- One of two plain wheels that carry a pool robot amidships; not driven, not steered.
- Datum: axle centre in the tread's middle plane, mm.
- Runs on a fixed 5 dia plastic pin.
- Between two lugs: inner faces 8.1 inboard and 7.6 outboard of the datum. More than 10 to either side of the axle, ribs on the outer lug leave only 3.7.
- Pool floor 25 below the axle; the body's underside is 33 above it.
- Load: 40 N when the robot stands on land full of water, under 3 N when submerged.
- Must not mark a soft pool liner.
- Exposed to chlorine, sand and sun.
- Yearly quantity 60,000.

The axle height fixes the diameter at 50 mm. I mould the wheel in ABS as a thin dish: a 2.4 mm web flush with the outer face, and a rim 2.5 mm thick behind it. This gives a tread 6 mm wide without a thick section that would sink as it cools. The tread's edges are rounded by 2 mm so that they do not cut into a liner.

The hub is 10 mm across and 14.7 mm long, 0.5 mm short of each lug, so it keeps the wheel upright and centred without spacers. On the 5 mm pin, 40 N makes 40 / (5 x 14.7) = 0.5 MPa on average, low enough to run wet and ungreased.

The bore is 5.3 mm at its narrowest, in the middle, and opens toward both ends for the mould's two pins.

The model, in FreeCAD:

```python
"""Side wheel. About Z; the smooth face looks up, and its tread's middle is at z = 0."""

import math
import FreeCAD as App
import Part
from FreeCAD import Vector

WALL = 2.4
WHEEL_D = 50
AXLE_D = 5
AXLE_PLAY = 0.3
SIDE_WHEEL_Y = 127
SIDE_WHEEL_W = 6
BRACKET_Y = 137.5
INNER_BRACKET_Y = 116
FORK_W = 36
SIGNS = (1, -1)


def tan(degrees):
    return math.tan(math.radians(degrees))


def post(d, z0, z1, draft):
    """A round boss or pin of diameter d at z0 that narrows toward z1."""
    high = abs(z1 - z0)
    return Part.makeCone(d / 2, d / 2 - high * tan(draft), high, Vector(0, 0, z0), Vector(0, 0, z1 - z0))


def wheel_bore():
    """Narrowest in the middle, where the mould's two pins meet."""
    return [post(AXLE_D + AXLE_PLAY, 0, s * FORK_W / 2, draft=-0.55) for s in SIGNS]


r, half = WHEEL_D / 2, SIDE_WHEEL_W / 2
low, high = INNER_BRACKET_Y + 3.4 - SIDE_WHEEL_Y, BRACKET_Y - 3.4 - SIDE_WHEEL_Y
points = [(0, low), (4.9, low), (5, half - WALL), (r - 2.6, half - WALL), (r - 2.5, -half), (r - 0.1, -half), (r, 0), (r - 0.1, half), (5, half), (4.9, high), (0, high)]
profile = Part.Face(Part.makePolygon([Vector(x, 0, z) for x, z in points + points[:1]]))
wheel = profile.revolve(Vector(0, 0, 0), Vector(0, 0, 1), 360)
rims = [e for e in wheel.Edges if isinstance(e.Curve, Part.Circle) and abs(e.Curve.Radius - r + 0.1) < 0.01]
wheel = wheel.makeFillet(2, rims)
for pin in wheel_bore():
    wheel = wheel.cut(pin)

result = wheel
Part.show(result)
```
